After the spars and wiring are laid into the left wing of a 1.6 m model aeroplane from below, its underside has to be closed flush. Taking x from the aircraft's centre, y from the leading edge and z from the chord plane, the opening runs from x 115.8 to 747.5 mm and starts at y 12, with a 2.5 mm ledge round it; its rear edge is at y 176 inboard of x 416, at 142 in front of the aileron (x 416 to 701) and at 162 beyond, and it must leave the aileron servo free (x 482 to 526, behind y 85). Above lie a 13 mm spar (y 62, z 8) to x 385, an 11.9 mm one on the same line to 640, and a 9 mm one (y 135, z 6) to 200. The wing's foam ribs, a little over 3 mm thick, come down to 3.2 mm from the outer surface at x 119, 160, 270, 345, 416, 504, 565, 624 and 688, and so does a foam web that carries on the main spar's line beyond x 640. A speed controller (x 171 to 219, y 85 to 111) needs cooling air, and its plugs at x 142, the motor's plug at x 250, y 41 and the servo's at x 452, y 81 must stay reachable. The motor's three leads, 3 mm thick, run aft from its plug under the main spar, at z -1. Air load averages 0.6 kPa; 3,000 a year.

This piece is the wing's lower skin, so I make it of steam-moulded EPO foam, 3.2 mm thick, following the wing section outside. It stands 0.15 mm back from the opening's edge and is glued to the ledge and the ribs.

A skin this thin needs more support than its rim. Stringers 3.6 mm wide rise from it to the undersides of the spars and are glued there, which ties the skin to the carbon along most of its length. The main stringer breaks at x 385 to 387, where the spar's diameter changes. It ends with the spar, at x 639; beyond that the ribs and the wing's foam web hold the skin.

Three windows serve the equipment. One of about 99 x 33 mm lies under the controller and its plugs, for air and for changing them. One of about 66 x 21 mm reaches the servo's plug. The third, about 32 mm wide, is open to the front edge and runs back to y 73 for the motor's plug and the leads that pass under the spar; it interrupts the main stringer, so the spar is bare there. The windows widen outward by 3° so that the piece leaves its mould.

CAD program (FreeCAD, mm):

```python
"""Left spar cover."""

import math
import FreeCAD as App
import Part
from FreeCAD import Vector

DRAFT = 1.5
HAIRLINE = 0.15
TRAILING_EDGE = 3  # the thinnest foam that fills
SKIN = 3.2
CAMBER = 0.29  # of the thickness
WING_JOINT = 102.5
RIB_W = 13.3
JOINT_GAP = 0.1
WING_ROOT, WING_END = (WING_JOINT + RIB_W, 0, 214, 30), (748, 0, 186, 25)
MAIN_TUBE, REAR_TUBE = (62, 8), (135, 6)  # y, z
MAIN_SLEEVE_D, MAIN_JOINER_D, MAIN_SLEEVE_END, OUTER_SPAR = 13, 12, 385, (325, 640)
REAR_SLEEVE_D = 9
REAR_SLEEVE_END = 200
TUBE_PLAY = 0.1
OUTER_SPAR_D = MAIN_JOINER_D - TUBE_PLAY
COVER_PLAN = [(WING_ROOT[0], 12), (747.5, 12), (747.5, 162), (701, 162), (701, 142), (526, 142), (526, 85), (482, 85), (482, 142), (416, 142), (416, 176), (WING_ROOT[0], 176)]
WEB_W = 3.6
COOLING_WINDOW, SERVO_WINDOW, PLUG_WINDOW = (126, 224, 82, 114), (432, 497, 71, 91), (15.5, 73)
NACELLE_X = 250


def lean(angle):
    return math.tan(math.radians(angle))


def between(a, b, at):
    """The row that lies between rows a and b where their first number is at."""
    share = (at - a[0]) / (b[0] - a[0])
    return tuple(p + (q - p) * share for p, q in zip(a, b))


def grown(outline, by):
    """A counterclockwise polygon with each side moved outward."""
    sides = [Vector(b[1] - a[1], a[0] - b[0], 0).normalize() for a, b in zip(outline, outline[1:] + outline[:1])]
    moved = [Vector(p[0], p[1], 0) + (m + n) * (by / (1 + m.dot(n))) for p, m, n in zip(outline, sides[-1:] + sides, sides)]
    return [(p.x, p.y) for p in moved]


def oblong(x0, x1, y0, y1, z, radius=0.0):
    """A level rectangular wire, with rounded corners if a radius is given."""
    if not radius:
        return Part.makePolygon([Vector(x0, y0, z), Vector(x1, y0, z), Vector(x1, y1, z), Vector(x0, y1, z), Vector(x0, y0, z)])
    centres = [(x1 - radius, y1 - radius), (x0 + radius, y1 - radius), (x0 + radius, y0 + radius), (x1 - radius, y0 + radius)]
    arcs = [Part.makeCircle(radius, Vector(x, y, z), Vector(0, 0, 1), 90 * k, 90 * k + 90) for k, (x, y) in enumerate(centres)]
    edges = []
    for arc, following in zip(arcs, arcs[1:] + arcs[:1]):
        edges += [arc, Part.makeLine(arc.valueAt(arc.LastParameter), following.valueAt(following.FirstParameter))]
    return Part.Wire(edges)


def prism(x0, x1, y0, y1, narrow, wide, radius=0.0, draft=DRAFT):
    """A rectangle, true at narrow and opening with draft toward wide."""
    more = abs(wide - narrow) * lean(draft)
    ends = [oblong(x0 - by, x1 + by, y0 - by, y1 + by, z, radius and radius + by) for z, by in ((narrow, 0), (wide, more))]
    return Part.makeLoft(ends, True, True)


def foil_point(u, chord, thick, camber, side):
    """Distance from the nose and height of a NACA four-digit section's upper (1) or lower (-1) skin; u is the root of the chord's share."""
    s = u * u
    half = 5 * (thick - 0.35 * TRAILING_EDGE) * (0.2969 * u - 0.126 * s - 0.3516 * s ** 2 + 0.2843 * s ** 3 - 0.1036 * s ** 4)
    middle = camber * thick * (1 - ((s - 0.4) / (0.4 if s < 0.4 else 0.6)) ** 2)
    nose_draft = 0.08 * thick * (u - s)
    return Vector(chord * s + nose_draft, middle + side * (half + s * TRAILING_EDGE / 2), 0)


def panel_section(row, camber, inset=0.0, end=1.0):
    """The section's outline, moved in by inset and cut off at the share end."""
    x, front, rear, thick = row
    chord = rear - front
    skins = []
    for side in (1, -1):
        points, first = [Vector(x, front + inset + 0.25 * max(inset, 0), 0)], 0.03 * max(inset, 0)
        for k in range(1, 15):
            u = first + (math.sqrt(end) - first) * k / 14
            p, ahead = (foil_point(v, chord, thick, camber, side) for v in (u, u + 1e-4))
            way = (ahead - p).normalize()
            points.append(Vector(x, front + p.x + inset * side * way.y * (k < 14), p.y - inset * side * way.x))
        skin = Part.BSplineCurve()
        skin.interpolate(Points=points, Parameters=[float(k) for k in range(15)])
        skins.append(skin)
    upper, lower = skins
    return Part.Wire([upper.toShape(), Part.makeLine(upper.EndPoint, lower.EndPoint), lower.toShape()])


def wing_row(x):
    return between(WING_ROOT, WING_END, x)


def wing_panel():
    return Part.makeLoft([panel_section(row, CAMBER) for row in (wing_row(WING_JOINT + JOINT_GAP), WING_END)], True, True)


def wing_room():
    """What lies between the wing's skins."""
    return Part.makeLoft([panel_section(wing_row(x), CAMBER, SKIN, 0.9) for x in (WING_JOINT, WING_END[0] + 5)], True, True)


def cover_form(gap=0.0):
    points = [Vector(x, y, -15) for x, y in grown(COVER_PLAN, -gap)]
    plan = Part.Face(Part.makePolygon(points + points[:1]))
    return plan.extrude(Vector(0, 0, 17.5)).cut(wing_room())


def cover_windows():
    half, rear = PLUG_WINDOW
    return [prism(*plan, 5, -15, 5, 3) for plan in (COOLING_WINDOW, SERVO_WINDOW, (NACELLE_X - half, NACELLE_X + half, 0, rear))]


def make_left_spar_cover():
    """Stringers reach up to the spars."""
    root = WING_ROOT[0] + 6
    stringers = [(MAIN_TUBE, MAIN_SLEEVE_D, root, MAIN_SLEEVE_END), (MAIN_TUBE, OUTER_SPAR_D, MAIN_SLEEVE_END + 2, OUTER_SPAR[1] - 1),
                 (REAR_TUBE, REAR_SLEEVE_D, root, REAR_SLEEVE_END - 3)]
    cover = cover_form(HAIRLINE)
    cover = cover.multiFuse([prism(x0, x1, y - WEB_W / 2, y + WEB_W / 2, z - d / 2, -8) for (y, z), d, x0, x1 in stringers]).removeSplitter()
    cover = cover.common(wing_panel())
    for window in cover_windows():
        cover = cover.cut(window)
    return cover.removeSplitter()


result = make_left_spar_cover()
Part.show(result)
```
